At the end of its turn, a robot's base joint drives a steel peg against a sliding dog, which squeezes a rubber buffer. Dog and buffers lie in a curved pocket, and this part holds them down. Radii are from the joint's axis, angles from the pocket's middle.

- The pocket is 16 mm wide on a radius of 64 mm and ends 57° to each side. Beyond it the seat is solid aluminium, level with the pocket's rim.
- The dog's neck passes up through the part. It spans radii of 62.5 to 70.3 mm, is 14 mm long, and moves 9.5 mm each way.
- The peg sweeps past 7.5 mm above the seat, so nothing may stand that high.
- The seat has room between radii of 52 and 75 mm.
- A half-speed blow, with the drive still pushing, tips the dog, whose foot then lifts the part with about 3.2 kN.
- Yearly need: 1,000.

The part is a bridge over the pocket with a slot in its middle, so the section beside the slot decides. I make it a curved strip 22 mm wide and 6 mm thick, which leaves 1.5 mm under the peg.

The slot is 8.8 mm wide and gives the neck room for its full travel. It leaves 13.2 mm of steel, with a section modulus of 13.2 × 6² / 6 = 79 mm³. Over the 113 mm between the inner screws, 3.2 kN at mid-span gives 570 MPa if the ends are held rigidly and 1,140 MPa if they are free to tilt. Mild steel would stay bent. Wear plate of 450 HB yields at about 1,200 MPa, so I use that, laser cut and blackened. The curve adds some twist, so a blow test is still due.

Four M5 screws sit at 63° and 75° to each side, clear of the pocket. Their heads are countersunk, because the peg would hit anything proud.

The part in build123d (millimetres):

```python
"""Stop keeper."""

import math
from collections import namedtuple
from build123d import *

NEAR, FAR = -1, 1
BOTH = (NEAR, FAR)
LEAD_IN = 0.5
FLOAT = 0.1
PITCH = {2.5: 0.45, 3: 0.5, 4: 0.7, 5: 0.8, 8: 1.25, 10: 0.75}
CLEAR = {2.5: 2.9, 3: 3.4, 4: 4.5, 5: 5.5, 8: 9}
SUNK_HEAD = {5: (11.2, 3)}  # ISO 10642
KEEPER_CIRCLE, KEEPER_WIDE, KEEPER_THICK, KEEPER_ANGLES, DOG_SWEEP = 63.5, 22, 6, (63, 75), 15
KEEPER_SWEEP = KEEPER_ANGLES[-1]
DOG_HEAD = (62.5, 70.3)


def polar(r, angle):
    return r * math.cos(math.radians(angle)), r * math.sin(math.radians(angle))


def level(z):
    return Plane.XY.offset(z)


def band(radius, wide, sweep):
    """A curved strip with round ends, which reaches sweep to each side of x."""
    start, end = ((*polar(radius, s * sweep), wide / 2) for s in BOTH)
    return [start, (0, 0, radius + wide / 2 - 0.01), end, (0, 0, wide / 2 - radius + 0.01)]


def spans(arcs, inset=0.0):
    """Start, middle, end and radius of each arc of an outline, with the outline moved in by inset."""
    normals = []
    for a, b in zip(arcs, arcs[1:] + arcs[:1]):
        way = Vector(b[:2]) - Vector(a[:2])
        normals.append(math.degrees(math.atan2(way.Y, way.X) - math.acos((a[2] - b[2]) / way.length)))
    out = []
    for (x, y, r), n0, n1 in zip(arcs, normals[-1:] + normals, normals):
        sweep = (n1 - n0) % 360 if r > 0 else -((n0 - n1) % 360)
        radius = max(r - inset, 0.8) if r > 0 else min(r - inset, -0.8)
        centre = Vector(x, y) - Vector(polar((radius - r + inset) / math.cos(math.radians(sweep / 2)), n0 + sweep / 2)) if radius != r - inset else Vector(x, y)
        out.append((*(centre + Vector(polar(radius, n0 + sweep * k)) for k in (0, 0.5, 1)), radius))
    return out


def outline(arcs, inset=0.0):
    """A closed line of arcs (x, y, radius), anticlockwise, joined by their tangents."""
    if len(arcs) == 1:
        return Wire.make_circle(arcs[0][2] - inset, Plane(origin=arcs[0][:2]))
    parts, edges = spans(arcs, inset), []
    for this, following in zip(parts, parts[1:] + parts[:1]):
        edges += [Edge.make_three_point_arc(*this[:3]), Edge.make_line(this[2], following[0])]
    return Wire(edges)


def prism(plane, arcs, start, end, inset=0.0):
    return Solid.extrude(plane(start) * Face(outline(arcs, inset)), plane(end).origin - plane(start).origin)


def curved_slot(centre, ends, wide):
    """Start, middle and end of the four arcs round a slot that runs anticlockwise about centre, through three places."""
    centre, ends = Vector(centre), [Vector(p) for p in ends]
    out = [(p - centre).normalized() * wide / 2 for p in ends]
    outer, inner = ([p + v * s for p, v in zip(ends, out)] for s in (1, -1))
    return [outer, [outer[2], ends[2] + out[2].rotate(Axis.Z, 90), inner[2]], inner[::-1], [inner[0], ends[0] + out[0].rotate(Axis.Z, -90), outer[0]]]


def curved_prism(plane, places, wide, start, end):
    line = Wire([Edge.make_three_point_arc(*arc) for arc in curved_slot(places[0], places[1:], wide)])
    return Solid.extrude(plane(start) * Face(line), plane(end).origin - plane(start).origin)


def chamfered(corners):
    """The points of a turned section from its corners (diameter, z) or (diameter, z, chamfer)."""
    points = []
    for a, b, c in zip(corners[-1:] + corners, corners, corners[1:] + corners[:1]):
        here = Vector(b[0] / 2, b[1])
        points += [here + (Vector(n[0] / 2, n[1]) - here).normalized() * b[2] for n in (a, c)] if len(b) > 2 else [here]
    return [(p.X, p.Y) for p in points]


Cut = namedtuple("Cut", "kind name plane at way places size depth")


def seat(plane, at, way, place=(0, 0), spin=0):
    """A place on plane(at), with its z along way."""
    return Plane(plane(at).from_local_coords(tuple(place)), x_dir=plane(0).x_dir, z_dir=(plane(1).origin - plane(0).origin) * way).location * Rot(0, 0, spin)


def drilled_depth(cut):
    return cut.depth + 2 * PITCH[cut.size] if cut.kind == "tap" else cut.depth


def cutters(cut):
    kind, _, plane, at, way, places, d, depth = cut
    if kind == "face":
        return [prism(plane, places, at, at + way * 2 * depth)]
    if kind == "pocket":
        return [prism(plane, places, at - way * depth, at)]
    if kind == "slot":
        return [prism(plane, [(*p, d / 2) for p in places], at - way * depth, at)]
    if kind == "arc":
        return [curved_prism(plane, places, d, at - way * depth, at)]
    if kind == "teeth":
        ends = [places[-1][2], places[-1][2] * 1.1, places[0][0] * 1.1, places[0][0]]
        straights = [*zip(ends, ends[1:]), *((a[2], b[0]) for a, b in zip(places, places[1:]))]
        gap = Face(Wire([*(Edge.make_three_point_arc(*arc[:3]) for arc in places), *(Edge.make_line(*line) for line in straights)]))
        return [Solid.extrude(plane(at) * Rot(0, 0, 360 * (k + 0.5) / d) * gap, plane(at - way * depth).origin - plane(at).origin) for k in range(d)]
    if kind == "contour":
        return [prism(plane, places, at - way * depth, at, -5) - prism(plane, places, at - way * depth, at)]
    if kind in ("tap", "drill"):
        core, deep = d - PITCH[d] if kind == "tap" else d, drilled_depth(cut)
        section = [(d, 0), *([(d, -depth), (core, -depth)] if kind == "tap" else []), (core, -deep), (0, -deep - 0.18 * core)]
    elif kind == "ream":
        section = [(d, 0), (d, -depth - 0.6), (0, -depth - 0.6 - 0.18 * d)]
    elif kind == "sink":
        section = [(SUNK_HEAD[d][0], 0), (CLEAR[d], (CLEAR[d] - SUNK_HEAD[d][0]) / 2), (CLEAR[d], -depth), (0, -depth)]
    elif kind == "seat":
        section = [(d + 2 * LEAD_IN, 0), (d, -LEAD_IN), (d, -depth), (0, -depth)]
    else:
        d = d[0] if kind == "back" else d
        section = [(d, 0), (d, -depth), (0, -depth)]
    tool = Solid.revolve(Plane.XZ * Face(Wire.make_polygon(chamfered([(0, 0), *section]))), 360, Axis.Z)
    return [seat(plane, at, way, p, 17) * tool for p in places]


def machine(cuts):
    for cut in cuts:
        add(cutters(cut), mode=Mode.SUBTRACT, clean=False)


KEEPER_SCREWS = [polar(KEEPER_CIRCLE, s * angle) for s in BOTH for angle in KEEPER_ANGLES]
Flat = namedtuple("Flat", "arcs thick openings")


def from_sheet(flat):
    with BuildPart() as piece:
        extrude(Face(outline(flat.arcs)), flat.thick, dir=(0, 0, 1))
        for arcs in flat.openings:
            extrude(Face(outline(arcs)), flat.thick, dir=(0, 0, 1), mode=Mode.SUBTRACT)
    return piece.part


def keeper_flat():
    slot = band(sum(DOG_HEAD) / 2 + FLOAT, DOG_HEAD[1] - DOG_HEAD[0] + 1, DOG_SWEEP)
    return Flat(band(KEEPER_CIRCLE, KEEPER_WIDE, KEEPER_SWEEP), KEEPER_THICK, [slot])


def keeper_cuts():
    return [Cut("sink", "screws", level, KEEPER_THICK, 1, KEEPER_SCREWS, 5, KEEPER_THICK + 1)]


with BuildPart() as keeper:
    add(from_sheet(keeper_flat()))
    machine(keeper_cuts())

result = keeper.part
```
